- Window in the side wall of a machine guard, one on the left and one on the right: 20 a year.
- Datum: centre of the opening, x toward the rear, z up.
- The aluminium frame's opening is 490 × 1,070 mm. Flat seats lie 6 mm behind the frame's outer face, and nothing may stand proud of that face except screw heads.
- The seats have M5 threads at x ±230 with z ±520; at x 0 with z ±520; at x −230, z 0; and at x +230 with z −270, 0 and +270.
- People must see the work through it. Coolant mist inside; a 45 g steel rod may be thrown against it.
- Fitted at 20 °C, used from 10 to 35 °C.

A thrown rod rules out glass, so this is 5 mm polycarbonate. It fits the 6 mm recess with 1 mm to spare.

The mist is its weak spot: coolant slowly makes bare polycarbonate brittle, first round the screws. So the sheet is bought with a hard coat on both faces. The coat doesn't cover the routed edges or the walls of the ten holes, and a pane can lose its toughness while it still looks clear. So every pane is replaced after two years at the latest, and one that has crazed or cracked is replaced before the machine runs again.

Plastic moves more than the frame with warmth, and that sets the clearances. The sheet is routed to 488 × 1,068 mm, 1 mm short on every edge. From 20 to 35 °C its height grows 1,068 × 0.065 × 15 / 1000 = 1.0 mm, half of it at each end. Between the outermost screws, 1,040 mm apart, it outgrows the aluminium by 0.7 mm. The ten holes are 6 mm for M5 screws, so the 0.3 mm at each end is taken up as play.

The screw pattern is the same above and below the middle. Turned over, one pane serves either side of the machine.

The part in OpenSCAD (millimetres):

```openscad
// Front side pane. Drawn lying flat: x is the brief's x, y is the brief's z, and the thickness runs outward along z from the seats at z = 0.

$fn = 96;

BASE_TOP = 710;
POST = 40;
PANE_T = 5;
PANE_GAP = 1;
GUARD_TOP = 1820;
POST_Y = [20, 550];
ROOF_Z = GUARD_TOP - POST / 2;
PANE_SCREW = 15;
SCREW_HOLE = 6;
CORNER_R = 2;
eps = 0.01;

SILL_Z = BASE_TOP - POST / 2;

// Clear width between two profiles' centres.
function between(a, b) = b - a - POST;

BAY_1_L = between(POST_Y[0], POST_Y[1]);
SIDE_H = between(SILL_Z, ROOF_Z);

// Where clips sit along each edge.
below = [0];
above = [0];
left = [0];
right = [-270, 0, 270];

screw_x = BAY_1_L / 2 - PANE_SCREW;
screw_y = SIDE_H / 2 - PANE_SCREW;
gussets = [for (x = [-1, 1], y = [-1, 1]) [x * screw_x, y * screw_y]];
clips = [
    for (u = below) [u, -screw_y],
    for (u = above) [u, screw_y],
    for (v = left) [-screw_x, v],
    for (v = right) [screw_x, v]
];
screws = concat(gussets, clips);

module rounded(w, h, r) {
    offset(r = r)
        square([w - 2 * r, h - 2 * r], center = true);
}

module holes(d, t, at) {
    for (p = at)
        translate([p[0], p[1], -eps])
            cylinder(d = d, h = t + 2 * eps);
}

difference() {
    linear_extrude(height = PANE_T)
        rounded(BAY_1_L - 2 * PANE_GAP, SIDE_H - 2 * PANE_GAP, CORNER_R);
    holes(SCREW_HOLE, PANE_T, screws);
}
```
